We need 400 a year of the piece that holds a servo motor's front bearing and shaft seal and centres the rotor in the stator, where the running gap is only 0.7 mm. From its front face, a 100 x 120 x 8 mm seal fills the first 8 mm, and a bearing of 115 mm outside diameter lies from 10 to 23 mm, held from behind by a flat ring 135 mm across with four M4 screws on a 123 mm circle from 45 degrees. An aluminium flange with a 140 mm bore ends at 14 mm and an aluminium housing with the same bore begins at 18 mm, its outline 162 mm across with flutes and a flat; six M5 screws on 152 mm from 40 degrees and a 4 mm dowel at 240 degrees pass between them. The flat lies 77 mm from the axis, and angles run clockwise from its middle, seen from the front. The flutes, of 7 mm radius, clear six M6 mounting screws on 165 mm from 25 degrees and three M6 jacking screws on 168 mm from 60 degrees. The bearing brings 485 N radially and up to 540 N endwise, the housing may run 60 K over the room, and splashes must not get into the housing.

An aluminium seat would open about 0.08 mm more than the 115 mm bearing ring over 60 K, so this piece is S355, turned from tube and blackened. A 4 mm plate, fluted to the housing's outline, is clamped between flange and housing. On each side of it stands a 139.98 mm pilot for the 140 mm bores. The small play matters because these pilots set the rotor's place in its 0.7 mm gap. Over 60 K the aluminium bores open about 0.10 mm more than the steel pilots, so the play grows from 0.02 to 0.12 mm, and to 0.17 mm with the housing's bore at the top of H7 and the pilot at the bottom of js6; this play can then put the rotor 0.09 mm off centre, which leaves 0.61 mm of the gap.

The seat ends at 22.7 mm, so the bearing stands 0.3 mm proud and the retaining ring presses on it, not on the shield. A 2 mm web in front, 108 mm in bore, stops the ring and parts it from the seal. The rear pilot has a groove for a 1.5 mm O-ring against the housing. A recess 136 mm across and 3 mm deep takes the retaining ring, and its M4 threads are 9.5 mm deep.

The part in CadQuery (millimetres):

```python
"""Front shield."""

import math
import cadquery as cq

PITCH = {3: 0.5, 4: 0.7, 5: 0.8, 6: 1.0}
CLEARANCE_HOLE = {3: 3.4, 4: 4.5, 5: 5.5, 6: 6.6}
TAP_RUN_OUT = 3  # pitches drilled beyond a blind thread
LEAD = 0.5  # lead-in of bores, pilots and holes
SHIELD_PLAY = 0.02  # of the shield's pilots, which centre the rotor in the stator and in the flange's register
DOWEL_PLAY = 0.1  # a dowel (m6) is tight in one piece (H7), has this play in the other, and is shut in at both ends
GROOVE_W = 2
GROOVE_DEPTH = 1.2
FLANGE_BORE = 140
FLANGE_T = 18
TIE_PCD, TIE_ANGLES = 152, [40 + 60 * k for k in range(6)]
TIE_SIZE = 5
MOUNT_PCD, MOUNT_ANGLES = 165, [25 + 60 * k for k in range(6)]
JACK_PCD = 168
JACK_ANGLES = [60 + 120 * k for k in range(3)]
DOWEL_D = 4
DOWEL_ANGLE = 240
BODY_D, FLAT_HEIGHT = 162, 77
FLUTE_R, FLUTE_CORNER = 7, 1.5  # a flute behind each mounting screw and jacking hole
FLUTES = [(MOUNT_PCD, a) for a in MOUNT_ANGLES] + [(JACK_PCD, a) for a in JACK_ANGLES]
FRONT_BEARING = (90, 115, 13)
SEAL = (100, 120, 8)
SHIELD_BOSS, SHIELD_WEB, SHIELD_GROOVE, SHIELD_RECESS, SHIELD_RIM = 128, 108, 20, 136, 3
RETAINER_GAP = 0.3  # the outer ring stands proud of the shield, so that the retainer clamps it
RETAINER_PCD = 123
RETAINER_ANGLES = [45 + 90 * k for k in range(4)]
RETAINER_SIZE = 4
RETAINER_TAP = 9.5
AT_SHIELD = 4
AT_SHAFT = 14
AT_HOUSING = 22
AT_RETAINER = AT_SHAFT + FRONT_BEARING[2]
SHIELD_FACE, SHIELD_PLATE, SHIELD_PLATE_T = AT_RETAINER - RETAINER_GAP - AT_SHIELD, FLANGE_T - AT_SHIELD, AT_HOUSING - FLANGE_T
SHIELD_LENGTH = SHIELD_FACE + SHIELD_RIM
SHIELD_OUTSIDE = [(SHIELD_BOSS, 0, LEAD), (SHIELD_BOSS, SEAL[2]), (FLANGE_BORE - SHIELD_PLAY, SEAL[2], 1), (FLANGE_BORE - SHIELD_PLAY, SHIELD_LENGTH, 1)]
SHIELD_INSIDE = [(SEAL[1], 0, 1), (SEAL[1], SEAL[2]), (SHIELD_WEB, SEAL[2]), (SHIELD_WEB, AT_SHAFT - AT_SHIELD), (FRONT_BEARING[1], AT_SHAFT - AT_SHIELD),
                 (FRONT_BEARING[1], SHIELD_FACE, LEAD), (SHIELD_RECESS, SHIELD_FACE), (SHIELD_RECESS, SHIELD_LENGTH, 0.3)]


def polar(radius, angle):
    return radius * math.cos(math.radians(angle)), radius * math.sin(math.radians(angle))


def corners(profile, inside=False):
    """The profile as (radius, z) points, with its chamfers cut."""
    points = [cq.Vector(c[0] / 2, c[1]) for c in profile]
    face = cq.Vector(1 if inside else -1, 0)
    ends = [points[0] + face, *points, points[-1] + face]
    out = []
    for before, point, after, corner in zip(ends, points, ends[2:], profile):
        out += [point + (other - point).normalized() * corner[2] for other in (before, after)] if len(corner) > 2 else [point]
    return [(p.x, p.y) for p in out]


def turned(profile, inside=False):
    """The area between the axis and a profile, revolved."""
    points = corners(profile, inside)
    return (
        cq.Workplane("XZ")
        .polyline([(0, points[0][1]), *points, (0, points[-1][1])])
        .close()
        .revolve(360, (0, 0), (0, 1))
    )


def on_circle(body, pcd, angles, z):
    """Places on a bolt circle at height z of the body."""
    return body.copyWorkplane(cq.Workplane("XY", origin=(0, 0, z))).pushPoints([polar(pcd / 2, a) for a in angles])


def blind_thread(places, size, depth, lead=0.3, run_out=TAP_RUN_OUT):
    drilled = places.hole(size - PITCH[size], depth + run_out * PITCH[size])
    return on_circle(drilled, RETAINER_PCD, RETAINER_ANGLES, SHIELD_FACE).cskHole(size, size + 2 * lead, 90, depth)


plate = (
    cq.Workplane("XY", origin=(0, 0, SHIELD_PLATE))
    .circle(BODY_D / 2)
    .extrude(SHIELD_PLATE_T)
    .pushPoints([polar(pcd / 2, a) for pcd, a in FLUTES])
    .circle(FLUTE_R)
    .cutBlind(SHIELD_PLATE_T)
)
plate = (
    plate.edges("|Z")
    .filter(lambda e: abs(math.hypot(e.Center().x, e.Center().y) - BODY_D / 2) < 0.01 and abs(e.Center().y) > 0.01)
    .fillet(FLUTE_CORNER)
)
plate = plate.cut(
    cq.Workplane("XY", origin=(FLAT_HEIGHT, 0, SHIELD_PLATE)).box(BODY_D, BODY_D, SHIELD_PLATE_T, centered=(False, True, False))
)

groove = (
    cq.Workplane("XY", origin=(0, 0, SHIELD_GROOVE))
    .circle(FLANGE_BORE / 2 - GROOVE_DEPTH + 5)
    .circle(FLANGE_BORE / 2 - GROOVE_DEPTH)
    .extrude(GROOVE_W)
)

shield = turned(SHIELD_OUTSIDE).union(plate).cut(turned(SHIELD_INSIDE, True)).cut(groove)
shield = on_circle(shield, TIE_PCD, TIE_ANGLES, SHIELD_PLATE).circle(CLEARANCE_HOLE[TIE_SIZE] / 2).cutBlind(SHIELD_PLATE_T)
shield = on_circle(shield, TIE_PCD, [DOWEL_ANGLE], SHIELD_PLATE).circle((DOWEL_D + DOWEL_PLAY) / 2).cutBlind(SHIELD_PLATE_T)
shield = blind_thread(on_circle(shield, RETAINER_PCD, RETAINER_ANGLES, SHIELD_FACE), RETAINER_SIZE, RETAINER_TAP)

result = shield
```
